On each side of a forklift mast, this part extends the fixed outer rail upward, holds the roller that guides the next stage, and takes the plate to which the mast's stays are pinned. From the top front corner of the rail, which is 160 mm deep with a 20 mm web, the roller's axis is 20 mm forward and 70 mm up; its 60 mm stub is welded in and carries about 30 kN fore and aft, which acts 20 mm inward of the web's inner face. The stay plate's front face is 265 mm back and held by M10 screws 350, 220 and 90 mm below the corner and 20 mm above it, with a stay pull of 11 kN a side; the mast ends 265 mm above the corner, a pair of these parts also lifts the 2.5 t mast by crane, and 300 are made a year.

One flat plate can do all of this if it lies in line with the rail's web, so I cut it from 20 mm S355, as thick as the web, and weld it to the rail.

It stands on the rail's end and also runs 660 mm down behind the rail. That gives the stay plate's screws an edge to go into and the weld a long run.

A nose reaches 70 mm ahead of the rail for the roller. Its hole is 60.4 mm, an easy fit for a stub that is welded from behind. Beside the hole 75 mm of plate height is left: 30 kN over 75 × 20 mm is 20 MPa. The load also bends the plate, as it acts 30 mm from the middle of its thickness: 30 kN × 30 mm over 75 × 20² / 6 = 5000 mm³ is 180 MPa. Together that is 200 MPa at most, and S355 of this thickness yields at 345.

The rear edge is tapped M10, 24 mm deep, at the four heights. A 45 mm hole near the top takes the crane's shackle, with at least 25 mm of steel around it. The foot of the rear part tapers, so the stiffness does not end abruptly on the rail. Nothing is handed.

The model, in OpenSCAD:

```openscad
/*
Mast side plate. Stands on an outer rail and runs down behind it; carries the top roller and the stay plate (HEAD_PLATE here).

Drawn flat in the truck's coordinates: x rearward from the load axle, y up from the floor.
The rail's top front corner is at (100, 2560).
*/

$fn = 96;
eps = 0.01;

PITCH = 1.5;  // M10
PLATE = 20;
WELD_PLAY = 0.4;
MAST_TOP = 2825;
RAIL_DEPTH = 160;
MIDDLE_Y = 0;
OUTER_Y = 100;
MAST_REAR = 365;
OUTER_FOOT = 55;
EAR = 135;
EAR_ROLLER = 70;
OUTER_RAIL = 2505;
OUTER_TOP = OUTER_FOOT + OUTER_RAIL;
ROLLER_STUB = 60;
OUTER_ROLLER = [MIDDLE_Y + RAIL_DEPTH / 2, OUTER_TOP + EAR_ROLLER];
SIDE_PLATE_STEP = [1900, 2050];
HEAD_PLATE_SCREWS = [2210, 2340, 2470, 2580];

rear = OUTER_Y + RAIL_DEPTH;
nose = OUTER_ROLLER[0] - 50;
foot = SIDE_PLATE_STEP[0];
knee = SIDE_PLATE_STEP[1];

function xy(c) = [c[0], c[1]];
function unit(v) = v / norm(v);

// Points of the arc that rounds corner p between its neighbours a and b.
function rounded(a, p, b, r) =
    let (
        u = unit(a - p),
        v = unit(b - p),
        half = acos(u * v) / 2,
        centre = p + unit(u + v) * r / sin(half),
        start = p + u * r / tan(half) - centre,
        from = atan2(start[1], start[0]),
        sweep = -sign(cross(u, v)) * (180 - 2 * half),
        steps = ceil($fn * abs(sweep) / 360)
    )
    [for (i = [0:steps]) centre + r * [cos(from + sweep * i / steps), sin(from + sweep * i / steps)]];

// A closed outline; a third number rounds that corner.
module outline(corners) {
    n = len(corners);
    polygon([
        for (i = [0:n - 1])
            let (c = corners[i])
            each len(c) == 3
                ? rounded(xy(corners[(i + n - 1) % n]), xy(c), xy(corners[(i + 1) % n]), c[2])
                : [c]
    ]);
}

// Blind tapped hole along +z, drilled three pitches deeper than the thread.
module tap(m, depth, pitch = PITCH) {
    core = m - pitch;
    rotate_extrude()
        polygon([
            [0, -eps], [m / 2, -eps], [m / 2, depth], [core / 2, depth],
            [core / 2, depth + 3 * pitch], [0, depth + 3 * pitch + 0.3 * core]
        ]);
}

difference() {
    linear_extrude(PLATE)
        difference() {
            outline([
                [MAST_REAR, MAST_TOP, 25], [MAST_REAR, knee, 80], [rear + 15, foot], [rear, foot], [rear, OUTER_TOP],
                [nose, OUTER_TOP, 30], [nose, OUTER_TOP + EAR, 30], [OUTER_Y, OUTER_TOP + EAR], [OUTER_Y, MAST_TOP, 10]
            ]);
            // The stub of a roller is welded in from behind.
            translate(OUTER_ROLLER)
                circle(d = ROLLER_STUB + WELD_PLAY);
            translate([MAST_REAR - 48, MAST_TOP - 55])
                circle(d = 45);  // crane eye
        }
    for (y = HEAD_PLATE_SCREWS)
        translate([MAST_REAR, y, PLATE / 2])
            rotate([0, -90, 0])
                tap(10, 24);
}
```
